The base of a table stand has two upright side pieces, tied together by threaded rods. The datum is the table, midway along the piece.

- Rods: two M6 rods pass square through each piece, 80 mm to either side and 7.5 mm above the table. M6 nuts, 10 mm across flats, clamp it from both sides.
- The piece must stand on the table without rocking, and the nuts must stay clear of the table.
- Load: the stand and its payload weigh about 27 N; one piece may have to carry it all.
- Height: up to 60 mm, to keep the space under the bone free.
- It is wiped with disinfectant.
- Two per stand, 40 a year.

A piece that touches the table along its whole length rocks on any bump, so this one is an arch on two feet. The band is 22 mm wide with an outer radius of 128 mm. It is 175 mm long and 46 mm high, and each foot bears from about 67 to 83 mm out.

The rod holes are 6.5 mm, with 4.25 mm of metal down to the table and out to the end. The nuts' corners stay about 1.7 mm off the table.

It is laser cut from 4 mm sheet with all its holes in one pass, so no mill is needed. The load hardly matters: 27 N in the middle of a 160 mm span gives 1.1 N·m and about 3 MPa in the full band. Steel 420 is passivated for wiping. Two rows of 5 mm holes, 21 in all, follow the arch.

The model, in CadQuery:

```python
"""Arc. Ring-fixator arc with two rows of holes; it stands on y = 0."""

import math
import cadquery as cq

ARC_T = 4
ARC_R = 128
ARC_W = 22
ARC_TOP = 46
ARC_SPAN, ARC_OVER, ARC_END_R = 160, 7.5, 4.5
ARC_HOLE_D, ARC_ROWS, ARC_STEP = 5, (121, 113), 7
BASE_ROD_Z = 7.5
BASE_HOLE_D = 6.5
ARC_CENTRE = ARC_TOP - ARC_R
ARC_HOLES = [(s * ARC_SPAN / 2, BASE_ROD_Z, BASE_HOLE_D) for s in (1, -1)] + [
    (r * math.sin(math.radians(k * ARC_STEP / 2)), ARC_CENTRE + r * math.cos(math.radians(k * ARC_STEP / 2)), ARC_HOLE_D)
    for r, steps in zip(ARC_ROWS, (range(-10, 11, 2), range(-9, 10, 2))) for k in steps]

window = (
    cq.Workplane("XY")
    .center(0, ARC_TOP)
    .rect(ARC_SPAN + 2 * ARC_OVER, 2 * ARC_TOP)
    .extrude(ARC_T)
)

part = (
    cq.Workplane("XY")
    .center(0, ARC_CENTRE)
    .circle(ARC_R)
    .circle(ARC_R - ARC_W)
    .extrude(ARC_T)
    .intersect(window)
    .edges("|Z")
    .filter(lambda e: abs(e.Center().x) > ARC_SPAN / 2)
    .fillet(ARC_END_R)
)

for x, y, d in ARC_HOLES:
    part = part.cut(cq.Workplane("XY").center(x, y).circle(d / 2).extrude(ARC_T))

result = part
```
